A folding drone arm is a carbon tube, 28 mm outside; this fitting joins it to the frame. Datum: the arm's axis at the end face of the frame's threaded stub, which it meets. The hinge axis is vertical, 17 mm inward and 28 mm to the side, with a pressed bush of 10.04 mm. The frame's slot for the hinge is 14.2 mm high and ends 24 mm inward; there the folded arm must stop, at 116 degrees. A union nut, bored 35.9 mm, closes from 25 mm outward with a 45 degree cone down to 31.4 mm and must stay on the arm when loose. An M4 x 12 ball plunger has to bear on its notched inner end, 9.4 mm inward and 20.1 mm from the axis. Leads pass inside behind a 14 mm plug. A rotor 285 mm out lifts with up to 118 N. 800 a year.

Flight load should go through the stub's face, not the hinge, so the body is a 35.8 mm cylinder with a flat end and a 45 degree shoulder for the nut. The hinge tongue, 14 mm thick, grows from the same piece. It is milled from 7075-T6. The eye leaves only 1.5 mm round the bush, and 0.9 mm beside the plunger's thread. The bush's 0.04 mm of interference could stress it to 0.4 % x 71 GPa = 280 MPa, above the yield of 6061.

The tube is bonded 34 mm deep in a 28.2 mm bore. At mid-bond the moment is 31 N·m, and the pressure on the adhesive 6 x 31,000 / (28 x 34²) = 5.7 MPa. An M3 cross hole takes a screw that sets the tube's rotation.

The 17 mm lead hole leaves room for a liner round the plug and sits 3.2 mm off centre, clear of the tongue. The tongue's heel meets the slot's floor at 116 degrees. An O-ring groove gives the loose nut its drag.

The model, in OpenSCAD:

```openscad
// Knuckle. Bonded on the tube. The nut's cone centres it and draws its face onto the stub; its heel stops the folded arm, whose leads lie round its tongue.
// X runs outward along the arm and Y toward the hinge. The origin is on the arm's axis, 10 mm inward of the stub's end face.

$fn = 96;

HINGE = [-7, 28];                       // from the origin, which is 10 mm inward of the stub's end face
FOLD = 116;
LEAD_IN = 0.4;
LOCK_L = 10;
SLOT_FLOOR = -14;
TONGUE_H = 14;
EYE_R = 6.5;
HEEL = 5.5;
TONGUE_IN = 6.5;
TONGUE_OUT = 13;
TONGUE_FILLET = 3.1;
TONGUE_ROUND = 11.5;
BUSH_D = 10;
KNUCKLE_D = 35.8;
KNUCKLE_FLOOR = 13;
KNUCKLE_SHOULDER = 37.5;
KNUCKLE_END = 47;
SLEEVE_D = 31;
DRAG_GROOVE_X = 30;
DRAG_GROOVE_W = 2;
DRAG_GROOVE_D = 33.4;
WAY_D = 17;                             // cable way and the screw that clocks the tube
WAY_Y = -3.2;
KEY_X = 22;
TUBE_D = 28;
GLUE_GAP = 0.1;
CATCH_Y = 20.1;
CATCH_D = 4;

CONE_L = (KNUCKLE_D - SLEEVE_D) / 2;

hx = HINGE[0];
hy = HINGE[1];
r = KNUCKLE_D / 2;
sleeve = SLEEVE_D / 2;
groove = DRAG_GROOVE_D / 2;
bore = TUBE_D / 2 + GLUE_GAP;
c = LEAD_IN;
f = TONGUE_FILLET;
back = hx - EYE_R;
overlap = 1;                            // tongue's root inside the end wall

function turned(point, angle) = [
    point[0] * cos(angle) - point[1] * sin(angle),
    point[0] * sin(angle) + point[1] * cos(angle)
];

function arc(centre, radius, from, to, steps = 24) = [
    for (i = [0 : steps])
        let (a = from + (to - from) * i / steps)
            centre + radius * [cos(a), sin(a)]
];

heel = [for (along = [0, HEEL]) HINGE + turned([SLOT_FLOOR - hx, along], -FOLD)];

// Profile points are [radius, x].
module body() {
    rotate([0, 90, 0])
        rotate_extrude()
            polygon([
                [0, LOCK_L],
                [r, LOCK_L],
                [r, DRAG_GROOVE_X],
                [groove, DRAG_GROOVE_X],
                [groove, DRAG_GROOVE_X + DRAG_GROOVE_W],
                [r, DRAG_GROOVE_X + DRAG_GROOVE_W],
                [r, KNUCKLE_SHOULDER - CONE_L],
                [sleeve, KNUCKLE_SHOULDER],
                [sleeve, KNUCKLE_END - c],
                [sleeve - c, KNUCKLE_END],
                [bore + c, KNUCKLE_END],
                [bore, KNUCKLE_END - c],
                [bore, KNUCKLE_FLOOR],
                [0, KNUCKLE_FLOOR]
            ]);
}

module tongue() {
    linear_extrude(height = TONGUE_H, center = true)
        polygon(concat(
            [[LOCK_L + overlap, TONGUE_OUT + f], [LOCK_L + overlap, TONGUE_IN]],
            arc([back + TONGUE_ROUND, TONGUE_IN + TONGUE_ROUND], TONGUE_ROUND, 270, 180),
            arc(HINGE, EYE_R, 180, 90),
            heel,
            [[hx + EYE_R, hy - 3]],
            arc([hx + EYE_R + f, TONGUE_OUT + f], f, 180, 270),
            arc([LOCK_L - f, TONGUE_OUT + f], f, 270, 360)
        ));
}

difference() {
    union() {
        body();
        tongue();
    }
    translate([hx, hy, -TONGUE_H])
        cylinder(d = BUSH_D, h = 2 * TONGUE_H);
    translate([LOCK_L - 1, WAY_Y, 0])
        rotate([0, 90, 0])
            cylinder(d = WAY_D, h = 6);
    translate([KEY_X, 0, 0])
        cylinder(d = 3, h = r + 1);
    translate([back - 1, CATCH_Y, 0])
        rotate([0, 90, 0])
            cylinder(d = CATCH_D, h = 2 * EYE_R + 2);
}
```
